- A contact pin for the power and feedback sockets of a servo motor. The same pin serves both: 8 in a motor, 400,000 a year.
- It sits in a plastic floor 1.5 mm thick, whose top is z = 0, and must not shift when a plug is pushed on or pulled off.
- Above, it enters a spring contact made for 1 mm pins, whose mouth is at z 0.5 mm. A shroud 4.5 mm high must stand clearly over the tip.
- Below the floor a wire is soldered to it.
- Neighbouring pins stand as close as 3.1 mm.
- It carries up to 8.5 A in the power socket, and 5 V data signals in the other.

One pin has to carry both 8.5 A and weak data signals. The contact fixes its diameter at 1 mm. At 8.5 A that is 10.8 A/mm², but over 6.2 mm of brass it makes only about 0.04 W.

A collar, 1.5 mm across and 0.5 mm thick, sits inside the plastic floor with material above and below it. It takes the push and the pull of the plug. Its metal equals 1.1 mm of the wire's length, which cold heading gathers easily. So the pin is headed from C260 wire, with no chips and little waste at 400,000 a year.

Above the collar the pin is 3.5 mm long. Its tip stands 3 mm over the floor, 2.5 mm inside the contact and 1.5 mm below the shroud's edge. A tapered tip helps it find the contact. Below, 1.7 mm is left for the solder joint.

Thin gold plating over a layer of nickel keeps the contact clean enough for the data lines. Without the nickel, zinc from the brass would work its way through the gold and tarnish it.

CAD program (FreeCAD, mm):

```python
"""Socket pin. Here z = 0 is the top of the collar, which lies 0.5 mm below the top of the plastic floor."""

import FreeCAD as App
import Part
from FreeCAD import Vector

LEAD_IN = 0.4
PIN_D = 1
PIN_L = 3.5
PIN_COLLAR_D = 1.5
PIN_COLLAR_T = 0.5
PIN_TAIL = 2.2


def half_section(points):
    """The section to revolve, from (radius, z)."""
    corners = [Vector(r, 0, z) for r, z in points]
    return Part.Face(Part.makePolygon(corners + corners[:1]))


def to_axis(points):
    """The section between a turned contour and the axis."""
    return half_section([(0, points[0][1]), *points, (0, points[-1][1])])


PIN_R = PIN_D / 2


def pin_contour(length, tail):
    return [(PIN_R, -PIN_COLLAR_T - tail), (PIN_R, -PIN_COLLAR_T), (PIN_COLLAR_D / 2, -PIN_COLLAR_T), (PIN_COLLAR_D / 2, 0),
            (PIN_R, 0), (PIN_R, length - LEAD_IN), (PIN_R - 0.2, length)]


PIN = pin_contour(PIN_L, PIN_TAIL)


def make_socket_pin():
    return to_axis(PIN).revolve(Vector(0, 0, 0), Vector(0, 0, 1), 360)


result = make_socket_pin()
Part.show(result)
```
